- Joins a robot hand to the robot's tool flange and carries the supply socket. The hand must come off with the flange bolts left tight.
- Datum: the shoulder under the hand, which rests on this part.
- Hand side: a spigot 37.95 mm across reaches 16 mm below the shoulder. It has four M3 radial threads, evenly spaced, 6.5 mm below the shoulder. A 5.1 mm slot at the front, 15.75 mm from the axis, runs from the spigot's end to 13.5 mm below the shoulder.
- Robot side: ISO 9409-1-31.5-4-M5, with a 20 mm centring recess and a 5 mm locating hole at the front of the 31.5 mm circle.
- Socket at the back: M10 × 0.75 thread; its pins reach 9 mm inwards from its seat. Its lead needs a loop below the spigot.
- Worst moment at the flange: 12 N·m.
- Room: 50 mm across, 45 mm from shoulder to flange.
- Dry indoor use; 200 a year.

The collar is a cup: flange bolts inside its floor, the hand's spigot in its mouth. I turn it from 6061-T6 bar, since nearly every surface is round, and mill the holes afterwards.

It is 45 mm across with a 38 mm bore. The height of 38 mm is the 16 mm spigot, 18 mm for socket and lead, and a 4 mm floor. A 20 mm pilot, 2.5 mm high, centres it on the robot.

The M5 heads need 9 mm pockets, which cut into the 3.5 mm wall and leave 2.25 mm. At 12 N·m each bolt on the loaded side carries 12,000 / (2 × 22.3) = 270 N, which is little for M5.

One pressed 5 mm pin can locate both neighbours, so its hole goes right through the floor. The four radial M3 screws are countersunk. A flat 14.5 mm seat gives the socket a square face and leaves 2.5 mm of thread.

The model, in FreeCAD:

```python
"""Wrist collar. Bolts to the tool flange, takes the spigot, and carries the supply socket.

Z points to the hand: its shoulder rests at z = 100, and the flange's face is at z = 62. The front is -Y.
"""

import FreeCAD as App
import Part
from FreeCAD import Vector

TOOL_FACE, TOOL_FLOOR, TOOL_PCD, TOOL_PILOT_D, TOOL_PILOT_H, TOOL_CLEAR, TOOL_HEAD = 62, 4, 31.5, 20, 2.5, 5.5, 9
CLOCK_D = 5
SPIGOT_D = 38
SOCKET_Z = 75
SOCKET_SEAT = 21.5
SOCKET_FACE_D = 14.5
SOCKET_D = 10
COLLAR_D, WRIST, COLLAR_SCREW_Z, COLLAR_SEAT = 45, 100, 93.5, 22.3
M3_CLEAR = 3.2
M3_SINK = 5.5
RUN = 0.03
PRESS = 0.02

X, Y, Z = Vector(1, 0, 0), Vector(0, 1, 0), Vector(0, 0, 1)


def along_y(d, z, a, b):
    """A cylinder on the centre plane at height z, from y = a to b."""
    return Part.makeCylinder(d / 2, b - a, Vector(0, a, z), Y)


def along_z(d, centre, a, b):
    """A cylinder at centre (x, y), from z = a to b."""
    return Part.makeCylinder(d / 2, b - a, Vector(*centre, a), Z)


def turned(*profile):
    """A solid of revolution about Z from (diameter, z) corners."""
    points = [Vector(d / 2, 0, z) for d, z in profile]
    return Part.Face(Part.makePolygon(points + points[:1])).revolve(Vector(), Z, 360)


def facing(at, way):
    """The place whose Z points that way."""
    return App.Placement(at, App.Rotation(Z, way))


PILOT_END = TOOL_FACE - TOOL_PILOT_H
COLLAR_FLOOR = TOOL_FACE + TOOL_FLOOR
COLLAR = [(0, PILOT_END), (TOOL_PILOT_D - 1, PILOT_END), (TOOL_PILOT_D - RUN, PILOT_END + 0.5), (TOOL_PILOT_D - RUN, TOOL_FACE), (COLLAR_D - 1, TOOL_FACE), (COLLAR_D, TOOL_FACE + 0.5), (COLLAR_D, WRIST - 0.3), (COLLAR_D - 0.6, WRIST),
          (SPIGOT_D + 1, WRIST), (SPIGOT_D, WRIST - 0.5), (SPIGOT_D, COLLAR_FLOOR), (0, COLLAR_FLOOR)]
TOOL_SCREWS = (45, 135, 225, 315)  # angles about Z
CLOCK_PIN = (0, -TOOL_PCD / 2)
RADIAL = [-Y, X, Y, -X]
COLLAR_SCREWS = [facing(way * COLLAR_SEAT + Z * COLLAR_SCREW_Z, way) for way in RADIAL]

# The seam is turned into a screw's pocket, clear of the other holes
part = turned(*COLLAR).rotated(Vector(), Z, TOOL_SCREWS[0])

collar_screw = turned((0, 1), (M3_SINK + 2, 1), (M3_CLEAR, (M3_CLEAR - M3_SINK) / 2), (M3_CLEAR, -4), (0, -4))
for place in COLLAR_SCREWS:
    part = part.cut(collar_screw.transformed(place.toMatrix()))

tool_screw = along_z(TOOL_CLEAR, (-TOOL_PCD / 2, 0), TOOL_FACE, COLLAR_FLOOR)
tool_head = along_z(TOOL_HEAD, (-TOOL_PCD / 2, 0), COLLAR_FLOOR, WRIST)
for angle in TOOL_SCREWS:
    part = part.cut(tool_screw.rotated(Vector(), Z, angle))
    part = part.cut(tool_head.rotated(Vector(), Z, angle))
part = part.cut(along_z(CLOCK_D - PRESS, CLOCK_PIN, TOOL_FACE, COLLAR_FLOOR))

part = part.cut(along_y(SOCKET_D, SOCKET_Z, 0, COLLAR_D))  # M10 x 0.75
part = part.cut(along_y(SOCKET_FACE_D, SOCKET_Z, SOCKET_SEAT, COLLAR_D))

result = part.removeSplitter()
Part.show(result)
```
